- Ties a moving drive link to the flexible strip that guides it, in a robot the size of an insect.
- Datum: the link's axis; y across, z up.
- The link is a blade 0.18 mm thick in y and 1.2 high. It passes through and is glued last, wherever it then sits.
- The strip is 0.05 mm film, 0.5 wide here. It is folded like a hat round this piece, and its inner faces lie at z = ±0.825.
- A fixed link's face lies at y = +0.42, and the walls of an opening at y = ±0.55. Both must stay clear as the piece travels 0.67 mm along the axis.
- Side force up to 0.11 N, 280 Hz.
- Yearly need: 40.

What is needed is a small frame: the blade inside, the film outside, glue in both gaps. I cut it by laser from 0.16 mm phenolic laminate.

The height is 1.61 mm, which leaves 0.02 mm for glue under each fold of the film. The width is 0.5 mm, the same as the film, so the whole of the film has backing and nothing sticks out past it. That keeps 0.17 mm of air to the fixed link and 0.30 to the opening.

The slot is 0.22 x 1.28 mm. The blade has 0.02 mm on each side and 0.04 above and below, so it can find its own place before the glue sets. Walls of 0.14 mm remain at the sides. The side force spreads over 0.16 x 1.2 mm of the blade, about 0.6 MPa on average.

CAD program (FreeCAD, mm):

```python
"""Guide yoke. The guide strip wraps round it, and the connector (the brief's link) is glued through both.

Drawn flat: x here is the brief's y, y is its z, and the thickness runs along the link's axis.
"""

import FreeCAD as App
import Part
from FreeCAD import Vector

FRAME_T = 0.16
STROKE_FILM_T = 0.05
SLOT_W = FRAME_T + 0.04  # with room for glue and a sheet 8% over size
TAB_PLAY = 0.08  # along a slot; slots and teeth need a micromachining laser that holds 0.01
CONNECTOR_T, CONNECTOR_TAB = 0.18, 1.0
LINK_H = 1.2
GUIDE_T = STROKE_FILM_T
GUIDE_W = 0.5
GUIDE_Z = 0.85  # middle of the film where it folds over the yoke, above and below the link's axis
GUIDE_BOND = 0.02  # glue line between yoke and film
YOKE_H = 2 * (GUIDE_Z - GUIDE_BOND) - GUIDE_T
KEY_SLOT = (CONNECTOR_T + SLOT_W - FRAME_T, CONNECTOR_TAB + TAB_PLAY)  # for the connector's narrower end; only the width is used here
YOKE_SLOT = (KEY_SLOT[0], LINK_H + TAB_PLAY)  # for its shank

yoke = Part.makeBox(GUIDE_W, YOKE_H, FRAME_T, Vector(-GUIDE_W / 2, -YOKE_H / 2, 0))
slot = Part.makeBox(YOKE_SLOT[0], YOKE_SLOT[1], 3 * FRAME_T, Vector(-YOKE_SLOT[0] / 2, -YOKE_SLOT[1] / 2, -FRAME_T))
yoke = yoke.cut(slot)

result = yoke
Part.show(result)
```
